Design the piece that holds a belt's idler beyond the end of a rail and lets the fitter set the belt's tension.

Measure from the idler's axis. The rail, a 20 mm square profile with a slot for M4 nuts along its top face, ends 27.5 away. The belt's middle runs 11.5 above that face. The idler comes on an M5 stud with an 11 mm shoulder, which seats 8.5 below the belt's middle; a lock nut goes on from underneath. Each of the belt's two runs pulls with up to 28 N, along the rail.

A belt clamp travels along one side of the rail, 11.9 from its centre line, so stay inside that. The machine works outdoors, and we make a dozen a year.

The stud's seat lies 3 mm above the rail's face, so a flat strip of 3.04 mm plate puts the belt at the right height without spacers. It is laser-cut from 6061.

The strip is 20 mm wide, as wide as the rail, and stays 1.9 mm clear of the passing clamp. It is rounded round the stud and 81.5 mm long overall. Two 4.5 mm holes, 37.5 and 62.5 mm from the idler, sit over the rail's slot. Two screws stop the strip from swinging, and loosening them lets the whole piece slide to tension the belt, so it needs no slots of its own.

The belt pulls 10 mm above the middle of the strip: 56 N × 10 mm = 560 N mm. At the 5.5 mm stud hole 14.5 mm of width is left, and the stress there is 25 MPa.

The model, in FreeCAD:

```python
"""Idler plate."""

import math

import FreeCAD as App
import Part
from FreeCAD import Vector

CLEAR = {3: 3.4, 4: 4.5, 5: 5.5, 6: 6.6, 8: 9, 10: 11}
SLOT_6 = dict(size=20, mouth=6.2, lip=1.8, inside=11, floor=3.9, web=1.5, core=4.2, void=0)  # 20 x 20 profile, slot 6
IDLER_Y = 277.5
END_PLATE_T = 3.04
END_SCREW_YS = (215, 240)


def holes(points, d):
    """Round holes through the plate."""
    return [Part.makeCylinder(d / 2, END_PLATE_T, Vector(x, y, 0)) for x, y in points]


def make_idler_plate():
    """Lies on the rail and slides along its slot to tension the belt."""
    length = IDLER_Y - END_SCREW_YS[0] + 9
    r = SLOT_6["size"] / 2
    corner = 2
    mid = corner * (1 - math.sqrt(0.5))
    outline = Part.Wire([
        Part.Arc(Vector(0, r, 0), Vector(-r, 0, 0), Vector(0, -r, 0)).toShape(),
        Part.LineSegment(Vector(0, -r, 0), Vector(length - corner, -r, 0)).toShape(),
        Part.Arc(
            Vector(length - corner, -r, 0),
            Vector(length - mid, -r + mid, 0),
            Vector(length, -r + corner, 0),
        ).toShape(),
        Part.LineSegment(Vector(length, -r + corner, 0), Vector(length, r - corner, 0)).toShape(),
        Part.Arc(
            Vector(length, r - corner, 0),
            Vector(length - mid, r - mid, 0),
            Vector(length - corner, r, 0),
        ).toShape(),
        Part.LineSegment(Vector(length - corner, r, 0), Vector(0, r, 0)).toShape(),
    ])
    plate = Part.Face(outline).extrude(Vector(0, 0, END_PLATE_T))
    plate = plate.cut(holes([(0, 0)], CLEAR[5]))
    plate = plate.cut(holes([(IDLER_Y - y, 0) for y in END_SCREW_YS], CLEAR[4]))
    return plate


result = make_idler_plate()
Part.show(result)
```
